- Last gear of a robot's camera-roll axis, turning with the camera flange.
- Datum: rear face of the flange bearing's inner ring, measured backward. This part clamps that ring, which has a 60 mm bore.
- The flange's 60 mm seat stands 1.9 mm behind the ring, with eight M2.5 threads on 55 mm.
- The pinion has 17 teeth of module 0.8, from 0.5 to 10.5 mm, on an axis 42 mm away.
- The room is 78 mm across and 13 mm deep.
- Cables pass through a 50 mm bore that must stay clear and free of grease. A 55 × 63 × 5 lip seal turns with this part and runs on a fixed 55 mm sleeve, which ends at 8 mm.
- 12 N·m rated, 24 N·m peak, reversing; very little play.
- 100 a year.

With 42 mm between axes and 17 teeth on the pinion, this gear has 88 teeth and is 72 mm across. At 12 N·m the contact pressure is about 840 MPa, and about 1,190 at the peak, so it is hobbed in 16MnCr5 and case-hardened. The pilot, the seal's seat and the clamping face are ground after the quench.

There are only 13 mm of depth for teeth, screws and seal, so they share it. The teeth are 10 mm wide. At the front a 60 mm recess, 2 mm deep, fits over the flange's seat, and the face round it clamps the bearing ring first. A web of 2.8 mm carries the eight M2.5 screws. The seal sits in the back, over their heads, in a 63 mm seat that reaches 2.5 mm past the teeth in a collar.

That collar is 67 mm across, smaller than the root circle, so the hob passes over it.

The part in CadQuery (millimetres):

```python
"""Flange gear. The brief's datum, where it clamps the bearing ring, lies on Z = 10, and backward is -Z."""

import math
import cadquery as cq


def polar(r, angle):
    return r * math.cos(math.radians(angle)), r * math.sin(math.radians(angle))


def bolt_circle(pcd, count):
    return [polar(pcd / 2, 180 / count + 360 * k / count) for k in range(count)]


LEAD_IN = 0.5
CLEAR = {2.5: 2.9, 3: 3.4, 4: 4.5, 5: 5.5, 6: 6.6, 8: 9, 10: 11, 12: 13.5, 16: 18}
FLANGE_BEARING_BORE = 60
PASSAGE_SEAL_OUTSIDE, PASSAGE_SEAL_WIDTH = 63, 5  # turns with the flange gear and keeps the gears' grease from the camera's cables
WHEEL_RECESS = 2
PASSAGE = 50
GEAR_MODULE, GEAR_TEETH, GEAR_END = 0.8, 88, 10
GEAR_PLAY = 0.04  # the play is that of the pair, on the pitch circle
FLANGE_GEAR_SCREWS = bolt_circle(55, 8)


def chamfered(profile, size):
    """A counter-clockwise profile with each square outside corner broken."""
    out = []
    for before, corner, after in zip(profile[-1:] + profile, profile, profile[1:] + profile[:1]):
        a, b = cq.Vector(*corner) - cq.Vector(*before), cq.Vector(*after) - cq.Vector(*corner)
        if a.normalized().cross(b.normalized()).z > 0.99 and min(a.Length, b.Length) > 2.2 * size:
            a, b = a.normalized() * size, b.normalized() * size
            out += [(corner[0] - a.x, corner[1] - a.y), (corner[0] + b.x, corner[1] + b.y)]
        else:
            out.append(corner)
    return out


PITCH_RADIUS = GEAR_MODULE * GEAR_TEETH / 2
TIP_RADIUS = PITCH_RADIUS + GEAR_MODULE


def flank(r):
    """Half the angle that an involute tooth of 20 degrees takes up at radius r."""
    involute = lambda a: math.tan(a) - a
    pressure = math.radians(20)
    base = PITCH_RADIUS * math.cos(pressure)
    return math.degrees((math.pi / 2 - GEAR_PLAY / (2 * GEAR_MODULE)) / GEAR_TEETH + involute(pressure) - involute(math.acos(min(base / r, 1))))


def tooth_gaps():
    """The gaps of a spur gear about Z; a tooth stands on +X."""
    tip, step = TIP_RADIUS + 0.1, 360 / GEAR_TEETH
    root = PITCH_RADIUS - 1.25 * GEAR_MODULE
    radii = (root, (2 * root + tip) / 3, tip)
    near = [polar(r, flank(r)) for r in radii]
    far = [polar(r, step - flank(r)) for r in radii]
    gap = (
        cq.Workplane("XY")
        .moveTo(*near[0])
        .threePointArc(near[1], near[2])
        .lineTo(*polar(tip + GEAR_MODULE, step / 2))
        .lineTo(*far[2])
        .threePointArc(far[1], far[0])
        .close()
        .extrude(GEAR_END)
        .val()
    )
    return cq.Workplane("XY").polarArray(0, 0, 360, GEAR_TEETH).eachpoint(lambda loc: gap.moved(loc))


GEAR_COLLAR_D, GEAR_COLLAR, GEAR_HEAD_ROOM, GEAR_WEB = 67, 2.5, 61, 2.8  # the passage seal sits in the gear's back, over the heads of its screws
GEAR_SEAL_Z, GEAR_PILOT_Z = PASSAGE_SEAL_WIDTH - GEAR_COLLAR, GEAR_END - WHEEL_RECESS
GEAR_WEB_Z = GEAR_PILOT_Z - GEAR_WEB
FLANGE_GEAR_PROFILE = [
    (PASSAGE_SEAL_OUTSIDE / 2, -GEAR_COLLAR),
    (GEAR_COLLAR_D / 2, -GEAR_COLLAR),
    (GEAR_COLLAR_D / 2, 0),
    (TIP_RADIUS, 0),
    (TIP_RADIUS, GEAR_END),
    (FLANGE_BEARING_BORE / 2, GEAR_END),
    (FLANGE_BEARING_BORE / 2, GEAR_PILOT_Z),
    (PASSAGE / 2, GEAR_PILOT_Z),
    (PASSAGE / 2, GEAR_WEB_Z),
    (GEAR_HEAD_ROOM / 2 - LEAD_IN, GEAR_WEB_Z),
    (GEAR_HEAD_ROOM / 2, GEAR_WEB_Z - LEAD_IN),
    (GEAR_HEAD_ROOM / 2, GEAR_SEAL_Z),
    (PASSAGE_SEAL_OUTSIDE / 2, GEAR_SEAL_Z),
]

screws = (
    cq.Workplane("XY", origin=(0, 0, GEAR_WEB_Z))
    .pushPoints(FLANGE_GEAR_SCREWS)
    .circle(CLEAR[2.5] / 2)
    .extrude(GEAR_WEB)
)

result = (
    cq.Workplane("XZ")
    .polyline(chamfered(FLANGE_GEAR_PROFILE, 0.3))
    .close()
    .revolve(360, (0, 0), (0, 1))
    .cut(tooth_gaps())
    .cut(screws)
)
```
